A burner bank tilts between two upright cheeks on a sliding carriage. A member behind the bank has to tie the cheeks together.

- The cheeks are 5 mm stainless plates with facing surfaces 509 mm apart.
- Datum: the tilt axis. Both cheeks reach 67 mm behind it. Their common flat area there runs from 25 mm below the axis to 10 mm above; below that, the right cheek begins to bend.
- With the bank upright, its rear wall and screws come to 28 mm behind the axis. Its top tilts back by up to 10 degrees, and the tilt must stay free.
- A hose shield hangs from the member's rear side, 460 to 490 mm from the left cheek.
- Worst load: the user pushes at the right with 100 N while the left side is already on its stop. That is 51 N m in the horizontal plane.
- Warm, greasy air. 150 a year.

The push at one end and the stop at the other try to rack the carriage, so the member must be stiff in plan. A 30 x 30 x 2 mm square tube has a section modulus of about 1,865 mm³ with its rounded corners: 51 N m gives 27 MPa.

Its height also suits the flat on the right cheek. The tube runs from 25 mm below the axis to 5 mm above it, so it starts exactly where the bend ends and can be welded all round. From front to back it lies 33 to 63 mm behind the axis, clear of the bank and inside both cheeks. The flat rear face takes the hose shield.

It is stainless 304 like the cheeks, sawn square to 509 mm. As both ends are welded shut, a 4.5 mm hole in the underside lets out the hot air during welding.

The part in build123d (millimetres):

```python
"""Crossbar. The origin is the middle of its left end: x points to the rear, y up, and z to the right cheek.
The tilt axis lies at x = -48, y = 10."""

import itertools
from build123d import *

X, Y, Z = Vector(1, 0, 0), Vector(0, 1, 0), Vector(0, 0, 1)


def facing(way, xs, ys, zs):
    """Places on a grid, each with its z along way: the seats of screws, and the mouths of holes."""
    rows = [v if isinstance(v, (list, tuple, range)) else [v] for v in (xs, ys, zs)]
    return [Plane(p, Y if abs(way.X) > 0.9 else X, way).location for p in itertools.product(*rows)]


def pair(half, middle=0):
    return (middle - half, middle + half)


def point(place, x=0, y=0, z=0):
    return (place * Pos(x, y, z)).position


def heading(place, way=Z):
    return point(place, *way) - point(place)


HERE = Location()
LEFT_CHEEK_X, RIGHT_CHEEK_X = -207, 307  # the left faces of both
CUT = Mode.SUBTRACT


def lay(axis, level, outline):
    """An outline as points in space: square to the axis, at that level, its two numbers in the order x, y, z."""
    return [Vector(*p[: "xyz".index(axis)], level, *p["xyz".index(axis) : 2]) for p in outline]


def oblong(u0, u1, v0, v1, r=0):
    return [(u0, v0, r), (u1, v0, r), (u1, v1, r), (u0, v1, r)]


def plate(axis, start, end, outline, mode=Mode.ADD, place=HERE):
    """Extrudes an outline along an axis. A third number rounds that corner."""
    corners = lay(axis, start, outline)
    face = Face(Wire.make_polygon(corners))
    for corner, given in zip(corners, outline):
        if len(given) > 2 and given[2]:
            face = face.fillet_2d(given[2], [face.vertices().sort_by_distance(corner)[0]])
    extrude(place * face, end - start, dir=heading(place, {"x": X, "y": Y, "z": Z}[axis]), mode=mode)


def slab(width, height, start, end, r=0, mode=Mode.ADD, place=HERE):
    plate("z", start, end, oblong(*pair(width / 2), *pair(height / 2), r), mode, place)


def boss(places, d, start, end, mode=Mode.ADD):
    with Locations(*[p * Pos(0, 0, (start + end) / 2) for p in (places if isinstance(places, list) else [places])]):
        Cylinder(d / 2, abs(end - start), mode=mode)


def drill(places, d, depth, above=0):
    boss(places, d, above, -depth, CUT)


def box_tube(width, height, wall, start, end, place=HERE):
    slab(width, height, start, end, 1.5 * wall, place=place)
    slab(width - 2 * wall, height - 2 * wall, start, end, 0.5 * wall, CUT, place)


with BuildPart() as bar:
    box_tube(30, 30, 2, 0, RIGHT_CHEEK_X - LEFT_CHEEK_X - 5)
    drill(facing(-Y, 0, -15, 40), 4.5, 3)  # vent

result = bar.part
```
